Turned by finger and thumb, this nut sets the roller of a tube bender and then carries its full thrust into the lever.

- Screw: M18 x 2.5, doesn't turn. It pushes the nut toward the lever with 16 kN.
- Lever: a flat face, 45 mm across, with a 25 mm bore 15 mm deep. Take this face as datum.
- Above the nut the lever passes 32 mm from the screw's axis and runs into the face with a 10 mm radius.
- A fixed 4 mm dog stands in the bore, centred 7 mm in from the face, its tip 11 mm from the axis. By it the nut must also pull the screw back.
- The nut must float a little sideways, or the roller's side push will bend the screw.
- The carriage must be able to come within 15 mm of the face.
- Greasy hands; 3,000 a year.

Thrust one way and a light pull the other call for a broad face and a grooved sleeve, all turned in C45. Sleeve, knurl and thread come from one chucking, so the face is square to the thread.

The rim is 46 mm across and knurled for greasy fingers. Its flat face ends at a radius of 22 mm, just where the lever's corner radius begins. It bears on about 1,000 mm², at 16 MPa. At 12 mm thick it lets the carriage come close enough.

The sleeve is 14 mm long, which brings the thread to 26 mm, or ten turns. At 24.4 mm across it has 0.6 mm of play in the bore, so the nut can float.

A groove 4.6 mm wide takes the 4 mm dog with 0.3 mm to spare each way. Its floor, 21 mm across, clears the dog's tip by 0.5 mm and leaves 1.5 mm of steel over the thread.

The model, in OpenSCAD:

```openscad
// Thumb wheel.

$fn = 96;

CHAMFER = 1;
SOCKET_FROM = 206;
SLEEVE_BORE = 25;
KEEPER_X = 213;
SCREW_D = 18;
WHEEL_D = 46;  // the rim is knurled
WHEEL_T = 12;
SLEEVE_L = 14;
KEEP_D = 21;  // the keeper screw's dog stands in the sleeve's groove
KEEP_W = 4.6;
SLEEVE_D = SLEEVE_BORE - 0.6;  // the wheel floats on its seat, so that the side push doesn't bend the screw
eps = 0.01;

module wheel() {
    hull() {
        translate([0, 0, -WHEEL_T])
            cylinder(d = WHEEL_D - 2 * CHAMFER, h = WHEEL_T);
        translate([0, 0, CHAMFER - WHEEL_T])
            cylinder(d = WHEEL_D, h = WHEEL_T - 2 * CHAMFER);
    }
}

module sleeve() {
    translate([0, 0, -eps])
        cylinder(d = SLEEVE_D, h = SLEEVE_L + eps);
}

module groove() {
    rotate_extrude()
        translate([KEEP_D / 2, KEEPER_X - SOCKET_FROM - KEEP_W / 2])
            square(KEEP_W);
}

difference() {
    union() {
        wheel();
        sleeve();
    }
    groove();
    translate([0, 0, -WHEEL_T - eps])
        cylinder(d = SCREW_D, h = WHEEL_T + SLEEVE_L + 2 * eps);
}
```
